Each boot of a toy robot has a round ankle boss on its outer side, and this trim disc finishes it in a contrasting colour, like the hub of a joint. The boss offers a flat recess 24 mm across and 1.1 mm deep, with a 3 mm hole in the centre through the wall and open space behind. Nothing turns here, but the disc gets kicked and scraped along furniture and must resist a 90 N pull; with two per robot we need 200,000 a year.

Scraping rules out paint, so the disc is moulded in dyed ABS and glued in.

At 23.7 mm across it has 0.15 mm of room all round. It is 1.5 mm thick, so only 0.4 mm stands above the boss, with a bevelled edge that gives a shoe or a fingernail little to catch.

A ring sunk by 0.5 mm, bridged by twelve low spokes 1 mm wide, makes it read as a hub. The spokes end 0.1 mm below the face, so the rim takes the scratches first.

A 2.9 mm peg, 3 mm long, centres the disc. The mould fills through the peg's tip, which leaves no mark on the face or on the glued bed. Being round, the disc fits either boot at any angle, so one tool serves both. The bed gives over 400 mm² of glue, or about 0.2 MPa at 90 N.

CAD program (build123d, mm):

```python
"""Ankle cap."""

from build123d import *

PLAY = 0.2  # across; the peg has half of it in its hole
ANKLE_D = 28
ANKLE_SPOKES = 12
PEG_D = 3
d = ANKLE_D - 4.3
spokes = ANKLE_SPOKES

r = d / 2
with BuildPart() as part:
    with BuildSketch(Plane.XZ):
        Polygon((0, -3), (PEG_D / 2 - 0.3, -3), ((PEG_D - PLAY / 2) / 2, -2.6), ((PEG_D - PLAY / 2) / 2, 0), (r, 0), (r, 1.1), (r - 0.5, 1.5), (0.7 * r, 1.5), (0.65 * r, 1),
                (0.4 * r, 1), (0.35 * r, 1.5), (0, 1.5), align=None)
    revolve(axis=Axis.Z)
    if spokes:
        with BuildSketch(Plane.XY.offset(1)):
            with PolarLocations(0.53 * r, spokes):
                Rectangle(0.4 * r, 1)
        extrude(amount=0.4)

result = part.part
```
